One shaft carries a servo motor's rotor and drives a gearbox wheel. Positions are in mm from the gearbox seat, rearward positive.

- −40 to −26: pinion, 10 teeth, normal module 1.25, 20° pressure angle, 20° left-hand helix, shift 0.4
- 1.5 to 8.5: lip seal for a 17 mm shaft, its lip at 3.5 and 16.5 across when free
- 10 to 15: pressed ring, bore 19.965
- 15 to 30: bearing, bore 20
- 30 to 57: brake hub, bore 22, 6 × 6 × 14 key
- 72 to 158: rotor core, bore 22, tongue 5.9 wide and 1.7 high, slid on hot from the rear and stopped at 72
- 166 to 177: bearing, bore 15
- 181.5 to 197.5: resolver, bore 9.52, 2 × 2 × 8 key, then an M8 nut

Seal, ring, front bearing and hub go on over the pinion. Peak load at the pinion: 1,800 N across, 600 N along, 11 N m, reversing. 1,500 a year.

The teeth and seal track need a hard skin, and the overhung shaft needs a tough core, so it is 16MnCr5, turned, hobbed, case-hardened at the front and ground. The pinion is cut in one with the shaft: its root is only 11.2 mm across, too little for a bore.

The tooth tips measure 16.8 mm, so ring, bearing and hub pass over them onto the 17 mm track. The seal's lip is only 16.5 mm across when free, and the teeth could cut it, so the seal must go on over a thin, smooth, tapered sleeve that covers the teeth up to the track. Behind the teeth an 11 mm neck lets the hob run out.

Bending governs the front: about 140 MPa in the neck, and 149 MPa where the 17 mm part ends, 40 mm from the load. So there is no groove from neck to hub: the steps to 20 and 22 mm are 30° slopes blended with R6 and R3.

A 27 mm collar from 57 to 72 stops the hub on one side and the core on the other. The core's keyway is 6 mm wide, open to the rear, with an 8 mm mouth that leads the tongues in while the core is hot.

CAD program (CadQuery, mm):

```python
"""Shaft."""

import math
import cadquery as cq

LEAD_IN = 0.5
M8 = (8, 1.25, 6.8, 9)
FRONT_BEARING_AT, FRONT_BEARING = 15, (20, 52, 15, 30.3)  # 6304: bore, outside, width, inner ring
REAR_BEARING_AT, REAR_BEARING = 166, (15, 35, 11, 21.4)  # 6202: bore, outside, width, inner ring
STACK_AT, SHEET_T, SHEETS = 75, 0.5, 160
STACK_L = SHEETS * SHEET_T
CORE_BORE, CORE_PRESS = 22, 0.02
CORE_KEYWAY_W = 6
CORE_KEYWAY_DEPTH = 2
CORE_KEYWAY_MOUTH = 8
END_PLATE_WEB = 3
FRONT_BEARING_END_AT = FRONT_BEARING_AT + FRONT_BEARING[2]
HUB_AT = FRONT_BEARING_END_AT
HUB_L = 27
HUB_BORE = 22
HUB_KEY = dict(w=6, l=14, in_shaft=3.5, in_hub=2.8, edge=0.3)  # DIN 6885 A 6 x 6 x 14
RESOLVER_AT = 181.5
RESOLVER_BORE = 9.52
RESOLVER_KEY = dict(w=2, l=8, in_shaft=1.2, in_hub=1, edge=0.2)  # DIN 6885 A 2 x 2 x 8
SHAFT_D, SHAFT_END_AT = 17, -40
PINION_L, PINION_TEETH, MODULE, HELIX, SHIFT, PRESSURE_ANGLE = 14, 10, 1.25, -20, 0.4, 20
TOOTH_DEPTH = 2.25 * MODULE
RUN_OUT_D, RUN_OUT_L, RUN_OUT_SLOPE, RUN_OUT_R = 11, 6, 30, 16
PITCH_D = PINION_TEETH * MODULE / math.cos(math.radians(HELIX))
PINION_D = PITCH_D + 2 * MODULE * (1 + SHIFT)
BEARING_PRESS = 0.005
SLIP = 0.02
STEP_SLOPE, STEP_R, HUB_STEP_R, SHOULDER_R = 30, 6, 3, 1  # from neck to hub the steps are blended, and there is no groove
RETAINER_L = 5
SHAFT_COLLAR_D, SHAFT_SHOULDER_D, SHAFT_TAIL_D = 27, 20, 12
RESOLVER_SEAT_L, RELIEF_D, RELIEF_W, TAIL_END_AT = 13, 6.2, 2.5, 205.5
CENTRE_D = 3.5
HUB_KEY_AT, RESOLVER_KEY_AT = HUB_AT + HUB_L / 2 + 1, RESOLVER_AT + RESOLVER_SEAT_L / 2


def polar(radius, angle):
    return radius * math.cos(math.radians(angle)), radius * math.sin(math.radians(angle))


def tan(angle):
    return math.tan(math.radians(angle))


def half_section(points):
    """The face to revolve about z, through (diameter, z) or (diameter, z, corner radius)."""
    outline = [(p[0] / 2, p[1]) for p in points]
    section = cq.Sketch().polygon([*outline, outline[0]])
    for d, z, radius in (p for p in points if len(p) == 3):
        section = section.vertices(cq.selectors.NearestToPointSelector((d / 2, z, 0))).fillet(radius).reset()
    return section


WAVE_AT = REAR_BEARING_AT + REAR_BEARING[2]


def tooth_gap(start, length, twist):
    """The gap between two involute teeth, on +x at `start`, turning `twist` degrees over its length."""
    angle = math.atan(tan(PRESSURE_ANGLE) / math.cos(math.radians(HELIX)))
    base, rim, root = PITCH_D / 2 * math.cos(angle), SHAFT_D / 2, PINION_D / 2 - TOOTH_DEPTH
    involute = lambda a: math.tan(a) - a
    half = lambda r: math.degrees((math.pi / 2 - 2 * SHIFT * tan(PRESSURE_ANGLE)) / PINION_TEETH - involute(angle) + involute(math.acos(min(base / r, 1))))
    radii = [root, *(base + (rim - base) * k / 4 for k in range(5))]
    right, left = ([polar(r, side * half(r)) for r in radii] for side in (-1, 1))
    return (
        cq.Workplane("XY", origin=(0, 0, start))
        .moveTo(*right[0])
        .spline(right[1:], includeCurrent=True)
        .threePointArc((rim, 0), left[-1])
        .spline(left[-2::-1], includeCurrent=True)
        .threePointArc((root, 0), right[0])
        .close()
        .twistExtrude(length, twist)
    )


def step_up(d, z, edge=LEAD_IN):
    return [(d - 2 * edge, z), (d, z + edge)]


def step_down(d, z, edge=LEAD_IN):
    return [(d, z - edge), (d - 2 * edge, z)]


PINION_END_AT = SHAFT_END_AT + PINION_L
COLLAR_FROM_AT, COLLAR_TO_AT = HUB_AT + HUB_L, STACK_AT - END_PLATE_WEB
CORE_END_AT = STACK_AT + STACK_L + END_PLATE_WEB + 2
FRONT_JOURNAL_D, REAR_JOURNAL_D = FRONT_BEARING[0] + BEARING_PRESS, REAR_BEARING[0] + BEARING_PRESS
SEAL_TRACK_D = SHAFT_D - SLIP
RETAINER_AT = FRONT_BEARING_AT - RETAINER_L
HUB_SEAT_D, CORE_SEAT_D, RESOLVER_SEAT_D = HUB_BORE - SLIP, CORE_BORE + CORE_PRESS, RESOLVER_BORE - SLIP
JOURNAL_AT = PINION_END_AT + RUN_OUT_L + (SEAL_TRACK_D - RUN_OUT_D) / 2 / tan(RUN_OUT_SLOPE)
RELIEF_AT = RESOLVER_AT + RESOLVER_SEAT_L
PINION_BLANK = [*step_up(PINION_D, SHAFT_END_AT), (PINION_D, PINION_END_AT - (PINION_D - RUN_OUT_D) / 2), (RUN_OUT_D, PINION_END_AT), (RUN_OUT_D, PINION_END_AT + RUN_OUT_L, RUN_OUT_R)]
JOURNAL_STEP_L, HUB_STEP_L = ((large - small) / 2 / tan(STEP_SLOPE) for small, large in ((SEAL_TRACK_D, FRONT_JOURNAL_D), (FRONT_JOURNAL_D, HUB_SEAT_D)))
HUB_STEP_AT = FRONT_BEARING_END_AT + 1
SHAFT_FRONT = [
    (SEAL_TRACK_D, JOURNAL_AT), (SEAL_TRACK_D, RETAINER_AT - JOURNAL_STEP_L, STEP_R), (FRONT_JOURNAL_D, RETAINER_AT), (FRONT_JOURNAL_D, HUB_STEP_AT, HUB_STEP_R),
    (HUB_SEAT_D, HUB_STEP_AT + HUB_STEP_L), (HUB_SEAT_D, COLLAR_FROM_AT, SHOULDER_R), *step_up(SHAFT_COLLAR_D, COLLAR_FROM_AT, 0.3)]
SHAFT_REAR = [
    *step_down(SHAFT_COLLAR_D, COLLAR_TO_AT), (CORE_SEAT_D, COLLAR_TO_AT), (CORE_SEAT_D, CORE_END_AT - 2), (SHAFT_SHOULDER_D, CORE_END_AT),
    *step_down(SHAFT_SHOULDER_D, REAR_BEARING_AT, 0.3), (REAR_JOURNAL_D, REAR_BEARING_AT), *step_down(REAR_JOURNAL_D, WAVE_AT + 1), (SHAFT_TAIL_D, WAVE_AT + 1),
    (SHAFT_TAIL_D, RESOLVER_AT), (RESOLVER_SEAT_D, RESOLVER_AT), *step_down(RESOLVER_SEAT_D, RELIEF_AT, 0.3), (M8[0], RELIEF_AT), *step_down(M8[0], TAIL_END_AT, 0.8)]
CORE_KEY = dict(w=CORE_KEYWAY_W, l=REAR_BEARING_AT - STACK_AT + 2 * CORE_KEYWAY_W, in_shaft=CORE_KEYWAY_DEPTH)  # open to the rear, for the laminations' tongues
CORE_KEY_MOUTH = dict(w=CORE_KEYWAY_MOUTH, l=2 * CORE_KEYWAY_MOUTH, in_shaft=CORE_KEYWAY_DEPTH)  # leads the tongues in
KEYWAYS = [(HUB_KEY, HUB_BORE, HUB_KEY_AT), (RESOLVER_KEY, RESOLVER_BORE, RESOLVER_KEY_AT), (CORE_KEY, CORE_BORE, STACK_AT + (CORE_KEY["l"] - CORE_KEYWAY_W) / 2),
           (CORE_KEY_MOUTH, CORE_BORE, STACK_AT + STACK_L + 1 + CORE_KEYWAY_MOUTH)]


def key_seat(key, shaft_d, z):
    """The floor of a keyway on top of the shaft; x runs along the shaft."""
    return cq.Plane(origin=(0, shaft_d / 2 - key["in_shaft"], z), xDir=(0, 0, 1), normal=(0, 1, 0))


centre_depth = CENTRE_D / 2 / tan(30)
shaft = (
    cq.Workplane("XZ")
    .placeSketch(half_section([(0, SHAFT_END_AT), *PINION_BLANK, *SHAFT_FRONT, *SHAFT_REAR, (0, TAIL_END_AT)]))
    .revolve(360, (0, 0, 0), (0, 1, 0))
)

# the gaps start 1 mm before the end of the shaft, and are unturned at the end itself
rate = math.degrees(2 * tan(HELIX) / PITCH_D)
gap = tooth_gap(SHAFT_END_AT - 1, PINION_L + 2, (PINION_L + 2) * rate)
for k in range(PINION_TEETH):
    shaft = shaft.cut(gap.rotate((0, 0, 0), (0, 0, 1), (180 + 360 * k) / PINION_TEETH - rate))

shaft = shaft.cut(cq.Workplane("XY", origin=(0, 0, RELIEF_AT)).circle(SHAFT_COLLAR_D / 2).circle(RELIEF_D / 2).extrude(RELIEF_W))

for key, d, z in KEYWAYS:
    shaft = shaft.cut(cq.Workplane(key_seat(key, d, z)).slot2D(key["l"], key["w"]).extrude(key["w"]))

for z, inward in ((SHAFT_END_AT, 1), (TAIL_END_AT, -1)):
    centre = cq.Solid.makeCone(CENTRE_D / 2, 0, centre_depth, cq.Vector(0, 0, z), cq.Vector(0, 0, inward))
    shaft = shaft.cut(cq.Workplane(obj=centre))

result = shaft
```
